A Y-shaped carrier holds up the milking arm inside the overhead frame. This part is one of its two branches, and it must suit either side.

Zero is where the branch's centre line meets that of the stem, at 45 degrees. The stem is a box section 80 wide and 40 high, and ends 45 past zero, between the branches; the branch is welded to its side, and also lies on a 15 mm bearing plate level with the stem's underside, and is welded to that too. The outer end rests at that same level on a shelf, with M8 x 50 bolts from above into threads at 405 and 455 from zero. Tubular spacers, 15 outside and 40 long, go round the bolts and are welded into the branch. The shelf end passes up to 1.5 kN vertically and 4 kN along the branch. There's room to 500 from zero. 2,000 a year.

The branch should match the stem's height so that both lie flat on the bearing plate and the shelf. I use the same kind of section, 80 x 40 x 3 box in 304, laid flat and sawn.

The inner end is cut at 45 degrees to lie against the stem's side, 40 / sin 45 = 57 from zero along the centre line. The cut face is 113 long, and its last 52 reach past the stem's end, where only the bearing plate holds them. The outer end is square at 480, which leaves 25 mm beyond the last bolt.

Bending is greatest at the mitre: 1.5 kN x 373 mm = 560 N m over 8.8 cm³, about 64 MPa. The 4 kN along the branch adds some 6 MPa. Only about half the section meets the stem, and the middle of that half lies some 24 mm off the centre line. Without the bearing plate's help these 70 MPa would double to some 140, and the 4 kN would bend the half sideways: 4 kN x 24 mm = 96 N m over 2.6 cm³, another 37 MPa. That makes nearly 180, and the 1.5 kN would twist the open half on top of it, which leaves no sure margin to the 210 or so at which 304 yields. So the joint relies on the weld to the bearing plate, which mustn't be left out.

Tightening a bolt across a hollow section would dent it. Two 15.2 holes through both walls take the spacers, which carry the clamp force past the 3 mm walls. A bolt's head, 13 across flats, would slip through such a hole, so it's the spacers' welds that hold the branch down. The holes go right through, so the piece turns over to serve the other side.

The part in FreeCAD (millimetres):

```python
"""Carrier arm. Its inner end is mitred to lie against the stem. Drawn with z along the branch from zero, and y up."""

import math
import FreeCAD as App
import Part
from FreeCAD import Vector

BOX_WALL = 3
CARRIER_W = 80
CARRIER_H = 40
CARRIER_ARM_L = 480
SLEEVE_D = 15


def sin(a):
    return math.sin(math.radians(a))


def holes(shape, places, d, depth=14):
    """Holes that go down from places."""
    tools = [Part.makeCylinder(d / 2, depth + 0.02, at + Vector(0, 0.01, 0), Vector(0, -1, 0)) for at in places]
    return shape.cut(tools)


def rounded_bar(w, h, r, length):
    """Solid bar along z, with rounded corners."""
    bar = Part.makeBox(w, h, length, Vector(-w / 2, -h / 2, 0))
    corners = [e for e in bar.Edges if e.BoundBox.ZLength > length / 2]
    return bar.makeFillet(r, corners)


def box_tube(w, h, wall, length):
    """Hollow section along z, with the corners of EN 10219."""
    outer = rounded_bar(w, h, 2 * wall, length)
    inner = rounded_bar(w - 2 * wall, h - 2 * wall, wall, length)
    return outer.cut(inner)


CARRIER_BOLTS = [Vector(0, CARRIER_H / 2, CARRIER_ARM_L - s) for s in (25, 75)]

arm = box_tube(CARRIER_W, CARRIER_H, BOX_WALL, CARRIER_ARM_L)

# the mitre, at 45 degrees across the width
mitre_z = CARRIER_W / 2 / sin(45)
x = CARRIER_W / 2 + 1
y = -CARRIER_H / 2 - 1
waste = Part.Face(Part.makePolygon([
    Vector(-x, y, -1),
    Vector(x, y, -1),
    Vector(x, y, mitre_z - x),
    Vector(-x, y, mitre_z + x),
    Vector(-x, y, -1),
])).extrude(Vector(0, CARRIER_H + 2, 0))
arm = arm.cut(waste)

arm = holes(arm, CARRIER_BOLTS, SLEEVE_D + 0.2, CARRIER_H)

result = arm
Part.show(result)
```
